At the end of a battery's discharge, 370 A flows between a shunt and the distribution bar under the battery breakers. The conductor between them is needed 2,000 times a year. Depths run from the case's rear plane, heights from the shunt's level top face. An M8 bolt holds it to that face at a depth of 130 mm. The distribution bar's upright rear face lies at a depth of 299 mm, with its M8 bolt at -70.2 mm on the same centre line, driven from the front with no access behind. In the way are a steel deck up to a depth of 152 mm, a cross beam that reaches down to -62 mm, the breakers' undersides at -59 mm and an earthed roof with tabs that reach up to -94.7 mm. Allow 3.5 A/mm², and 5 at bolt holes.

The free way leads ahead of the deck, then under the beam. The strip runs forward from the shunt, drops at a depth of 170 mm, passes forward again about 7 mm above the roof's tabs and turns up behind the distribution bar. Its end stops 0.7 mm below the breakers.

Copper of 36 × 3 mm gives 108 mm², or 3.4 A/mm²; 30 mm of width would give 4.1. The 9 mm hole at the shunt raises it to 4.6. At the front the nut must be captive, and a self-clinching M8 nut needs a 10.5 mm hole. The neck there runs at 4.8, the tightest spot.

Thin, wide strip also folds easily, with an inside radius of 3 mm at each of the three bends.

Because it runs so close to earthed steel, it is tinned and then coated with epoxy powder, with both joints masked.

CAD program (FreeCAD, mm):

```python
"""Battery feed. Insulated with epoxy, but for the faces of its two joints.

x is the depth from the case's rear plane, and y runs across from the case's middle.
z = 0 is the underside of the low run, 87.7 mm below the shunt's top face.
"""

import FreeCAD as App
import Part
from FreeCAD import Vector

THICK = 2
U = 44.45
TIER = 130
DC_Z = TIER / 2 + 3 * U * 2
DC_BEAM_X, WEB_AHEAD = 260, 13  # rivet line, and a cross member's face ahead of its line
BAR_T = 5
BAR_END = 12
BOLT_HOLE = 9
NUT_HOLE = 10.5
DECK_V = -39
POST_H = 50
DECK_Z = DC_Z + DECK_V + THICK
BUS_Z = DECK_Z + POST_H
LOAD_X = 130
BATTERY_Y = 170
RAIL_H = 7.5
DC_RAIL_X = DC_BEAM_X + WEB_AHEAD + RAIL_H
CLAMP_X = 20
FEED_T = 3
FEED_W = 36
FEED_Z = 262
FEED_DROP_X = 170
SPINE_Z = (269, 290)

COMB_X = DC_RAIL_X + CLAMP_X
COMB_Z = sum(SPINE_Z) / 2

start = LOAD_X - BAR_END
seat = BUS_Z + BAR_T - FEED_Z  # underside of the bolted end
top = seat + FEED_T
drop_back, drop_front = FEED_DROP_X - FEED_T / 2, FEED_DROP_X + FEED_T / 2
front = COMB_X - FEED_T / 2
back = front - FEED_T
tip = SPINE_Z[1] - FEED_Z


def corner(shape, x, z):
    """The edge across the bar at a corner of its profile."""
    point = Vector(x, BATTERY_Y, z)
    return min(shape.Edges, key=lambda edge: edge.CenterOfMass.distanceToPoint(point))


profile = [
    (start, seat),
    (drop_back, seat),
    (drop_back, 0),
    (front, 0),
    (front, tip),
    (back, tip),
    (back, FEED_T),
    (drop_front, FEED_T),
    (drop_front, top),
    (start, top),
    (start, seat),
]
wire = Part.makePolygon([Vector(x, BATTERY_Y - FEED_W / 2, z) for x, z in profile])
bar = Part.Face(wire).extrude(Vector(0, FEED_W, 0))

# Bends: inside, then outside
bar = bar.makeFillet(FEED_T, [
    corner(bar, drop_back, seat),
    corner(bar, drop_front, FEED_T),
    corner(bar, back, FEED_T),
])
bar = bar.makeFillet(2 * FEED_T, [
    corner(bar, drop_front, top),
    corner(bar, drop_back, 0),
    corner(bar, front, 0),
])

# Holes through one thickness
bolt_hole = Part.makeCylinder(BOLT_HOLE / 2, FEED_T, Vector(LOAD_X, BATTERY_Y, seat))
nut_hole = Part.makeCylinder(
    NUT_HOLE / 2, FEED_T, Vector(back, BATTERY_Y, COMB_Z - FEED_Z), Vector(1, 0, 0)
)

result = bar.cut(bolt_hole).cut(nut_hole)
Part.show(result)
```
